This disc closes the free end of a winch's strap drum. It guides a 50 mm strap that often comes in at a slant. Axial distances are from its strap-side face at the hub, outward.

Requirements:
- Turns with a 20 mm hub tube that passes through it.
- The opposite drum face is 51 mm away on the strap side.
- The strap winds out to 50.5 mm radius; at least 10 mm of rim must stand above it.
- An 8 mm anchor pin passes through at 15 mm radius. It must be free to move inward until it beds on the hub, and pulls outward with up to 2.67 kN.
- The frame's wall is 10.5 mm out, and a 13 mm shaft runs past at 77.7 mm from the drum's axis.
- Salt water and weather. Yearly need: 50,000.

A pressed disc of 2 mm S355 is enough: the anchor pin bears on it with 2670 / (8 × 2) = 167 MPa, under half of yield.

The diameter is 127 mm, which leaves 13 mm above the wound strap and 7.7 mm to the shaft. Up to about 42 mm radius the disc is flat. From there it flares outward by 4.5 mm, so a slanting strap slides down into the drum instead of catching on the edge. The bend has a 30 mm radius, which gives the webbing no ridge to rub on. The rim's outer face ends 6.5 mm out, 4 mm short of the frame.

The hub hole is 20.3 mm, for welding to the tube. A notch 8.4 mm wide runs from it to 19.2 mm radius, so the pin can move in and bed on the hub. The corners where notch and hole meet are rounded 1 mm. Blanking, piercing and dishing are all press work, and paint follows the welding.

The model, in CadQuery:

```python
"""Plain flange."""

import cadquery as cq


FLANGE_T = 2
PLAIN_FLANGE_D = 127
FLARE = 4.5
FLARE_R = 30
PLAIN_FLANGE = [(0, 0), (46, 0), (PLAIN_FLANGE_D / 2, FLARE)]
CORE_D = 20
STRAP_T = 1
ANCHOR_D = 8
ANCHOR_ANGLE = -60
ANCHOR_R = CORE_D / 2 + STRAP_T + ANCHOR_D / 2  # the pin lies on the core in the strap's loop, so the core bears the wraps
NOTCH_W = ANCHOR_D + 0.4
HUB_HOLE_D = CORE_D + 0.3


def dished(profile, bend_r, thickness):
    """A disc turned from the profile of its underside."""
    top = [(r, z + thickness) for r, z in reversed(profile)]
    section = (
        cq.Sketch()
        .polygon([*profile, *top, profile[0]])
        .vertices("not (<X or >X)")
        .fillet(bend_r)
    )
    return cq.Workplane("XZ").placeSketch(section).revolve(360, (0, 0, 0), (0, 1, 0))


def keyhole():
    """The hub hole, with a notch in which the anchor pin is free to bed on the core."""
    notch = (
        cq.Workplane("XY")
        .center(ANCHOR_R / 2, 0)
        .slot2D(ANCHOR_R + NOTCH_W, NOTCH_W)
        .extrude(FLANGE_T)
    )
    return (
        cq.Workplane("XY")
        .circle(HUB_HOLE_D / 2)
        .extrude(FLANGE_T)
        .union(notch)
        .edges("|Z")
        .edges("<X")
        .fillet(FLANGE_T / 2)
        .rotate((0, 0, 0), (0, 0, 1), ANCHOR_ANGLE)
    )


profile = PLAIN_FLANGE
bend_r = FLARE_R

flange = dished(profile, bend_r, FLANGE_T).cut(keyhole())

result = flange
```
